- Holds the bearing of a grapple shell's pivot in the body's side wall.
- Inside it: a pressed bush, 75 mm outside and 60 mm long, with a pressed dust seal 5 mm wide at each end.
- Along the pivot, from the inner ear's face: the wall fills 18 to 58 mm and the outer ear begins at 80 mm. Both ears turn with the shell, and loose thrust shims of at least 2 mm go at each side.
- The wall is 40 mm structural steel; its hole is cut to suit the boss, up to 110 mm.
- Radial load 340 kN, swinging slowly through 66 degrees.
- The opposite wall has a boss on the same axis, and the two must line up.
- 600 a year.

Bush and two seals add up to 70 mm, so that is the length. Centred between the ears it leaves 5 mm at each side for shims. It stands out of the wall by 13 mm inside and 17 mm outside, which gives room for a fillet weld on both faces.

I turn it from S355 tube, which welds well to the wall. With 105 mm outside the ring is 15 mm thick: enough to hold the bush's press fit and to spread the load, 340,000 / (105 × 40) = 81 MPa on the wall.

Welding pulls the ring out of round and out of line. The 75 mm bore is therefore finished after welding, in one line with the opposite boss. All four edges have 1 mm chamfers, which also lead the bush and seals in.

The part in CadQuery (millimetres):

```python
"""Pivot boss, its bore drawn as finished after welding. z runs outward along the pivot from the boss's inner end, which lies 5 mm from the inner ear's face."""

import cadquery as cq

LEAD_IN = 1
PIVOT_BUSH_D = 75
BOSS_D = 105
BOSS_L = 70


boss = (
    cq.Workplane("XY")
    .circle(BOSS_D / 2)
    .circle(PIVOT_BUSH_D / 2)
    .extrude(BOSS_L)
    .faces("<Z or >Z")
    .edges()
    .chamfer(LEAD_IN)
)

result = boss
```
